On each side of a toy shooter's breech, this piece holds the barrel and, behind it, the sprung ring that throws the ball. With x forward from the joint with the ring, the ring is held at x 0 and the barrel's flange at x 19.05 mm (both taken midway in the joint's 0.25 mm of play), each on two points 6.35 mm above and below centre. At every shot the ring's edge draws 0.4 mm toward the ball's axis and must be free to do so; the barrel must not rattle. The axis of the ball, which is 24.5 mm wide, lies 19.05 mm inboard of these points. Outboard, 6.5 mm from them, lies a cheek plate, pinned to this piece at x 12.7 mm (6.35 mm above and below centre) and at x 6.35 mm (on centre). Holes are 4.2 mm through 6.1 mm, with 5.0 × 1.0 mm seats; the ring instead has 4.2 mm notches, open on their outboard side, in a wide seat 1.0 mm deep on each face, so that it can draw inward past the legs. A stuck ball pushes 74 N forward on each side. Make 200,000 a year.

Ring and barrel ask for different grips, so the two ends have different legs. The front pair has 4.26 mm pads that spring against the flange's 4.2 mm holes and stop any rattle. The rear pair has plain 4.0 mm shanks with 0.05 mm of end play at collar and bead, on which the ring can slide.

The body, 18.8 × 25.1 × 6.2 mm, must lie against the cheek to take its pins, and so fills the room between the cheek and the legs' line. So the legs lie level with its smooth inner face instead of at mid-thickness. Half of each leg then stands proud of the body, and a round foot 3 mm long backs it up. The feet reach 3.05 mm inboard and clear the ball.

Three bossed holes take the cheek's pins, about 25 N each with a stuck ball. Acetal gives springy legs and a low-friction slide. The mould parts level with the smooth face, through the legs' axes, and cores the body from the other side.

CAD program (FreeCAD, mm):

```python
"""Barrel connector. The origin lies midway between the ring's joint (x -9.525 here) and the flange's (x 9.525), 3.175 outboard of the legs' axes; x points forward and z inboard."""

import FreeCAD as App
import Part
from FreeCAD import Vector
from math import radians, tan

PITCH = 12.7
LAYER = PITCH / 2
GAP = 0.25  # play between two layers
THICK = LAYER - GAP
EDGE = 6.2  # from a hole to the rim
HOLE_D = 4.2
SEAT_D, SEAT_H = 5.0, 1.0  # takes a pin's bead or collar
BOSS_D = 7.1
RIB = 1.0
WEB = 1.7
WALL = 1.5
DRAFT = 1.0
SHANK_D = 4.0  # runs free in a hole
PAD_D = 4.26  # of a tight leg: its halves spring against the hole's wall
COLLAR_D = 4.8  # free in its seat, so that only the sprung pads locate a leg and the pitch of two mouldings may differ
BEAD_D = 4.8
END_PLAY = 0.05  # of a running leg, at its collar and at its bead
LEAD_IN, LEAD_OUT = 35, 58  # a bead's ramps, in degrees from the axis
SLIT = 0.9
SLOT = 2.0  # lets the two halves of a leg spring
SOLID = 0.6  # a leg is whole this far to each side of a plane of shear
FOOT_L = 3.0  # round foot under an offset leg


def rounded(length, width, radius, z):
    """The outline of a rounded rectangle at height z, centred on the z axis."""
    x, y = length / 2 - radius, width / 2 - radius
    corners = [(x, y), (-x, y), (-x, -y), (x, -y)]
    arcs = [Part.makeCircle(radius, Vector(cx, cy, z), Vector(0, 0, 1), 90 * i, 90 * i + 90)
            for i, (cx, cy) in enumerate(corners)]
    edges = []
    for i, arc in enumerate(arcs):
        following = arcs[(i + 1) % 4]
        edges += [arc, Part.makeLine(arc.Vertexes[-1].Point, following.Vertexes[0].Point)]
    return Part.Wire(edges)


def drafted(length, width, start, end):
    """A rounded block of that size at height start, narrowing toward height end."""
    inset = abs(end - start) * tan(radians(DRAFT))
    return Part.makeLoft([
        rounded(length, width, RIB / 2, start),
        rounded(length - 2 * inset, width - 2 * inset, RIB / 2 - inset, end),
    ], True, True)


def cone(diameter, start, end):
    """A boss of that diameter at height end, on a wider foot at height start above it."""
    height = start - end
    return Part.makeCone(diameter / 2, diameter / 2 + height * tan(radians(DRAFT)), height, Vector(0, 0, end))


def pin_hole():
    """The room of a hole through one layer, centred on z = 0, with a seat at each face."""
    room = Part.makeCylinder(HOLE_D / 2, LAYER + 1, Vector(0, 0, -(LAYER + 1) / 2))
    seats = [Part.makeCylinder(SEAT_D / 2, 2 * SEAT_H, Vector(0, 0, side * THICK / 2 - SEAT_H)) for side in (-1, 1)]
    return room.multiFuse(seats)


COLLAR = GAP / 2 + SEAT_H  # from the boundary between two layers to the floor of a seat
BARB = (BEAD_D - HOLE_D) / 2


def turned(profile):
    """A solid of revolution about x, from its radii along x."""
    points = [(profile[0][0], 0), (profile[-1][0], 0)] + profile[::-1]
    points.append(points[0])
    wire = Part.makePolygon([Vector(x, 0, r) for x, r in points])
    return Part.Face(wire).revolve(Vector(0, 0, 0), Vector(1, 0, 0), 360)


def bead(catch, tip):
    """Two halves, each as round as the shank, so that they pass the hole freely when sprung together; the open bead is a little oval."""
    radius, rise = SHANK_D / 2, 1 / tan(radians(LEAD_OUT))
    crest, nose = catch + BARB * rise, tip - 1.5 * BARB / tan(radians(LEAD_IN))
    half = turned([(crest - 2 * BARB * rise, radius - 2 * BARB), (crest, radius), (nose, radius), (tip, radius - 1.5 * BARB)])
    return [half.translated(Vector(0, side * (BEAD_D - SHANK_D) / 2, 0)) for side in (-1, 1)]


def pad(start, end):
    """A length of the leg that presses on the hole's wall, with a ramp before and behind."""
    low = PAD_D / 2 - BARB
    return turned([(start - SOLID, low), (start, PAD_D / 2), (end, PAD_D / 2), (end + SOLID, low)])


def leg(tight=True):
    """A leg along x from the boundary between two layers. It is split, and its bead catches in the layer's far seat.
    A tight leg has a pad in the hole."""
    play = 0 if tight else END_PLAY
    collar, catch, tip = COLLAR_D / 2, LAYER - COLLAR + play, LAYER - GAP / 2
    shank = turned([(-GAP, collar), (COLLAR - play, collar), (COLLAR - play, SHANK_D / 2), (catch, SHANK_D / 2)])
    parts = bead(catch, tip)
    if tight:
        parts.append(pad(COLLAR, catch))

    r, z = SLOT / 2, -BEAD_D
    x1, x2 = SOLID + r, LAYER - SOLID - r
    outline = Part.Wire([
        Part.LineSegment(Vector(x1, -r, z), Vector(x2, -r, z)).toShape(),
        Part.Arc(Vector(x2, -r, z), Vector(x2 + r, 0, z), Vector(x2, r, z)).toShape(),
        Part.LineSegment(Vector(x2, r, z), Vector(x1, r, z)).toShape(),
        Part.Arc(Vector(x1, r, z), Vector(x1 - r, 0, z), Vector(x1, -r, z)).toShape(),
    ])
    slot = Part.Face(outline).extrude(Vector(0, 0, 2 * BEAD_D))
    slit = Part.makeBox(LAYER, SLIT, 2 * BEAD_D, Vector(LAYER / 2, -SLIT / 2, -BEAD_D))
    return shank.multiFuse(parts).cut([slot, slit])


def tray(length, width, holes, parting, thick=THICK):
    """A connector's body, centred on the origin: smooth on top, cored from below, drafted from the parting."""
    floor = thick / 2 - WEB
    body = drafted(length, width, parting, -thick / 2)
    body = body.cut(drafted(length - 2 * WALL, width - 2 * WALL, -thick / 2, floor))
    boss = cone(BOSS_D, floor, -thick / 2)
    return body.multiFuse([boss.translated(Vector(x, y, 0)) for x, y in holes]).removeSplitter()


length = 3 * LAYER
holes = [(LAYER / 2, -LAYER), (LAYER / 2, LAYER), (-LAYER / 2, 0)]
ends = (0, 180)
running = [180]

connector = tray(length - GAP, PITCH + 2 * EDGE, holes, LAYER / 2)

foot = Part.makeCylinder(THICK / 2, FOOT_L, Vector(-GAP / 2 - FOOT_L, 0, 0), Vector(1, 0, 0))
foot.rotate(Vector(0, 0, 0), Vector(1, 0, 0), 90)  # seam level with the top of the tray

feet, legs = [], []
for end in ends:
    end_leg = leg(tight=end not in running)
    for y in (-LAYER, LAYER):
        place = Vector(length / 2, y, LAYER / 2)
        feet.append(foot.translated(place).rotated(Vector(0, 0, 0), Vector(0, 0, 1), end))
        legs.append(end_leg.translated(place).rotated(Vector(0, 0, 0), Vector(0, 0, 1), end))

connector = connector.multiFuse(feet).multiFuse(legs)
room = pin_hole()
connector = connector.cut([room.translated(Vector(x, y, 0)) for x, y in holes])

result = connector.removeSplitter()
Part.show(result)
```
